A toy quadcopter has no camera but should look as if it had one. This piece is the dark eye in its nose.
- Sits in a notch in the lower shell's chin. The wall there is 0.9 mm thick and leans 10 degrees, its top forward.
- The notch is open at the top, 6.4 mm wide, with a round bottom centred 4.4 mm below the shells' seam, measured down the wall.
- The upper shell closes flat over the notch at the seam.
- Goes in by hand from above, without glue, screws or tools, and can't fall out once the shells are closed.
- Hides the notch's edge from the front.
- No load beyond knocks; dry rooms.
- 100,000 a year, from moulds without slides.

The notch is open at the top and gets a lid, so the lens can be a plug with a groove round it: it slides down the wall and the upper shell traps it. I mould it in black ABS, so the colour needs no paint.

The groove is 1.1 mm wide for the 0.9 mm wall, and its neck is 6.2 mm wide in the 6.4 mm notch, which leaves 0.1 mm on every side. The flanges in front and behind are 7.4 mm wide and 0.9 mm thick. They lap the wall by 0.5 mm on each side, enough to cover the notch's edge and stop the lens from being pushed through.

A shallow dome, 4.6 mm across and 0.6 mm high, makes the eye, and the front rim is rounded by 0.4 mm. The top is cut 10 degrees off square to the face, so it lies level with the seam and the lid closes flat on it.

The model, in CadQuery:

```python
"""Nose lens. A dummy lens; its groove slides down the notch in the chin, and the canopy closes over it."""

import math

import cadquery as cq

WALL = 0.9
PLAY = 0.1
CHIN_SLOPE = 10
LENS_D, LENS_DROP, LENS_FLANGE, LENS_LAP, LENS_EDGE = 7.4, 4.4, 0.9, 0.6, 0.4
LENS_EYE_D, LENS_EYE_H = 4.6, 0.6


def shield(grow, y0, y1):
    """The lens's outline, grown all round, from y0 to y1 behind the chin's face."""
    r = LENS_D / 2 + grow
    top = LENS_D - LENS_DROP
    return (
        cq.Workplane("XZ", origin=(0, y0, 0))
        .moveTo(-r, top)
        .lineTo(-r, -LENS_DROP)
        .threePointArc((0, -LENS_DROP - r), (r, -LENS_DROP))
        .lineTo(r, top)
        .close()
        .extrude(y0 - y1)
    )


face = -PLAY - LENS_FLANGE
eye_r = ((LENS_EYE_D / 2) ** 2 + LENS_EYE_H**2) / (2 * LENS_EYE_H)
half = math.asin(LENS_EYE_D / 2 / eye_r) / 2
eye = (
    cq.Workplane("XY", origin=(0, 0, -LENS_DROP))
    .moveTo(0, face - LENS_EYE_H)
    .lineTo(0, face)
    .lineTo(LENS_EYE_D / 2, face)
    .threePointArc(
        (eye_r * math.sin(half), face - LENS_EYE_H + eye_r * (1 - math.cos(half))),
        (0, face - LENS_EYE_H),
    )
    .close()
    .revolve(360, (0, 0), (0, 1))
)
above = (
    cq.Workplane("XY")
    .box(20, 20, 10, centered=(True, True, False))
    .rotate((0, 0, 0), (1, 0, 0), -CHIN_SLOPE)
)

result = (
    shield(0, face, -PLAY)
    .faces("<Y")
    .edges()
    .fillet(LENS_EDGE)
    .union(shield(-LENS_LAP, -PLAY, WALL + PLAY))
    .union(shield(0, WALL + PLAY, WALL + PLAY + LENS_FLANGE))
    .union(eye)
    .cut(above)
)
```
